A low tie keeps the two channel-shaped uprights of a workshop press at their spacing; this part joins one end of the tie to an upright. The tie is a mild steel flat, 50 mm high and 5 mm thick, standing on edge, and its end meets this part squarely. Measured from the centre of that end, the upright's web has two 11 mm holes, 28 mm to either side and 18 mm up, for M10 bolts with heads 16 mm across flats on this part's face. The web is 94 mm wide between its flanges, with rounded roots in the corners. No pressing force comes this way, only knocks and handling. The yearly need is 6,000, for use in oily, damp workshops.

A flat plate does this job: it lies on the upright's web and the tie is welded to its middle. S235 welds easily, and 5 mm matches the tie, so neither side of the weld is much heavier than the other.

The width of 78 mm leaves 8 mm to each flange, so the plate sits flat on the web and not on the rolled roots. It still carries the whole bolt head: the edge is 11 mm from the hole's centre and the head's corners reach 9.2 mm.

At 70 mm high the plate shows 10 mm above and below the tie, room for a fillet weld all round. The holes sit 18 mm above centre, 17 mm from the top edge. The bolt heads stay 16 mm from the tie, which leaves space for a socket.

The plates are pierced and cropped from strip, then welded to the tie and coated with it.

The model, in CadQuery:

```python
"""Spreader end."""

import cadquery as cq

CLEAR = {6: 6.6, 8: 9, 10: 11, 12: 13.5, 16: 17}  # clearance holes by thread
FOOT_BOLT_Y = 28
BRACE_Z = 148
SPREADER_Z = 130
END_W, END_H, END_T = 78, 70, 5  # spreader's end plates, clear of the channel's roots
END_HOLES = [(y, BRACE_Z - SPREADER_Z) for y in (-FOOT_BOLT_Y, FOOT_BOLT_Y)]
length = END_W
width = END_H
thickness = END_T
holes = END_HOLES
d = CLEAR[10]

result = (
    cq.Workplane("XY")
    .rect(length, width)
    .pushPoints(holes)
    .circle(d / 2)
    .extrude(thickness)
)
```
